Two of these hold a fixed pivot shaft under the deck of a delivery robot, one at each end, and a wheel rocker swings on the shaft between them. The shaft is 12 mm across and 66.6 mm long, tapped M6 in both ends, with its axis 48 mm below the underside of the 4 mm steel deck; beyond its outer end only 19.7 mm are free before a pillar. One design must serve both ends and be fixed and released from above the deck, 6,000 a year, and each takes 500 N vertically over a sill, 90 N fore and aft and 100 N along the shaft.

An angle does the job: an upright back with a 6.6 mm hole for the shaft's screw, and a foot that lies flat under the deck. It is laser-cut from 4 mm S235, bent once and zinc plated.

The foot reaches 26 mm, more than the 19.7 mm free at the outer end, so both feet point inboard. The shaft therefore bears on the back of one hanger and on the inner face of the other, and one part serves both ends.

Vertical load goes up the back and round the bend into the deck. The bend's outside radius is 8 mm, so the foot first touches the deck 6 mm to the side of the back's middle, and the load bends the foot there by 500 × 6 N mm; over 96 × 4² / 6 = 256 mm³ that is 12 MPa. The foot is 96 mm long with M6 clinch nuts 70 mm apart. The fore-and-aft force puts 90 × 48 / 70 = 62 N on each. The push along the shaft bends the back by 100 × 44 N mm at the foot; over 96 × 4² / 6 mm³ that is 17 MPa. Together the two make 29 MPa, far below the 235 MPa at which S235 yields. The back narrows to a rounded end below the shaft.

CAD program (CadQuery, mm):

```python
"""Pivot hanger. An angle under the cover plate; two clamp a pivot shaft between them. The hole in its back is the origin, and the foot points along x."""

import math

import cadquery as cq

HEAVY = 4
CLEAR = {3: 3.4, 4: 4.5, 5: 5.5, 6: 6.6}  # clearance holes by screw size
CLINCH = {3: 4.2, 4: 5.4, 6: 8.7}  # holes of the clinch nuts that stand wherever sheet is thinner than its screw
COVER_Z = 218
PIVOT_Z = 170
EAR_R = 13
HANGER, HANGER_SCREWS = (96, 26), (70, 17)  # length and reach of its foot; pitch and place of its screws
SIDES = (-1, 1)


def flange(root, reach, width, t):
    """A square bend of inside radius t and its flange, along x. root: x and z of the sheet's edge, on the face inside the bend."""
    x, z = root[0] + t, root[1]  # centre of the bend
    c = math.sqrt(0.5)
    return (
        cq.Workplane("XZ")
        .moveTo(x - 2 * t, z)
        .threePointArc((x - 2 * t * c, z + 2 * t * c), (x, z + 2 * t))
        .lineTo(reach, z + 2 * t)
        .lineTo(reach, z + t)
        .lineTo(x, z + t)
        .threePointArc((x - t * c, z + t * c), (x - t, z))
        .close()
        .extrude(width / 2, both=True)
    )


(length, reach), (pitch, out), top = HANGER, HANGER_SCREWS, COVER_Z - PIVOT_Z
edge = [(EAR_R, -EAR_R), (length / 2, top - 24), (length / 2, top - 2 * HEAVY)]
back = (
    cq.Workplane("YZ")
    .polyline(edge + [(-y, z) for y, z in reversed(edge)])
    .close()
    .moveTo(0, 0)
    .circle(CLEAR[6] / 2)
    .extrude(HEAVY)
    .edges("|X")
    .edges("<Z")
    .fillet(EAR_R)
)
screws = (
    cq.Workplane("XY", origin=(0, 0, top))
    .pushPoints([(out, s * pitch / 2) for s in SIDES])
    .circle(CLINCH[6] / 2)
    .extrude(6, both=True)
)

result = back.union(flange((HEAVY, top - 2 * HEAVY), reach, length, HEAVY)).cut(screws)
```
